- What it does: anchors one pivot pin in the side wall of a tiller's lifting arm.
- Datum: outer face of the arm's wall, which is 2.5 mm thick and has a 22 mm hole.
- Pin: 20 mm shank, a 1.5 mm relief, then an M10 x 1 thread, tightened to 45 N m from outside. The shank's end has a 0.5 mm chamfer.
- The shank turns in a bush in the frame. The bush's flange, 30 mm across, faces the arm 5.5 mm outside the datum.
- Inside the arm a turning joint comes to 7.5 mm behind the datum.
- Load: 7.7 kN across the pin when a tine hits a stone.
- Slow swinging through 29 degrees, in mud and water.
- 600 a year.

With only 5.5 mm outside the wall and 7.5 mm inside, every millimetre of length counts. The boss is turned from S355 bar and welded to the arm.

Its head is 38 mm across and 5.4 mm high, which leaves 0.1 mm of play to the bush and covers the bush's flange. A 21.8 mm spigot locates it in the wall and reaches 6 mm in, so the turning joint keeps 1.5 mm.

The M10 x 1 thread should clamp, not carry side load. A counterbore 20 mm wide and 2 mm deep therefore takes the end of the pin's shank. Behind the shank's chamfer 1.5 mm bears, so 7.7 kN gives 7,700 / (20 × 1.5) = 257 MPa. S235 would yield at that; S355 does not.

The remaining 9.4 mm is threaded. Past the pin's relief 7.9 mm of it engages, about 0.8 of the diameter.

CAD program (FreeCAD, mm):

```python
"""Pivot boss."""

import FreeCAD as App
import Part
from FreeCAD import Vector

LEAD_IN = 0.5
ARM_W = 55
CHEEK_X = 34.5
PIVOT_D = 20
BUSH = (23, 30, 6.5, 1.5)
BOSS_D = 38
BOSS_SPIGOT = 22
BOSS_IN = 6
BOSS_SEAT = 2
PIVOT_PLAY, PIVOT_SCREW = 0.1, (10, 1)  # play on each side; the pins' fine thread
BOSS_H = CHEEK_X - BUSH[3] - PIVOT_PLAY - ARM_W / 2

boss = Part.makeCylinder(BOSS_D / 2, BOSS_H)
spigot = Part.makeCylinder(BOSS_SPIGOT / 2 - 0.1, BOSS_IN, Vector(0, 0, -BOSS_IN))
boss = boss.fuse(spigot).removeSplitter()
boss = boss.makeChamfer(LEAD_IN, [e for e in boss.Edges if e.CenterOfMass.z < -BOSS_IN + 0.01])

hole = Part.makeCylinder(PIVOT_SCREW[0] / 2, BOSS_IN + BOSS_H + 2, Vector(0, 0, -BOSS_IN - 1))
seat = Part.makeCylinder(PIVOT_D / 2, BOSS_SEAT + 1, Vector(0, 0, BOSS_H - BOSS_SEAT))
boss = boss.cut(hole).cut(seat)  # the pin's shank and shoulder take the load here, not its thread

result = boss
Part.show(result)
```
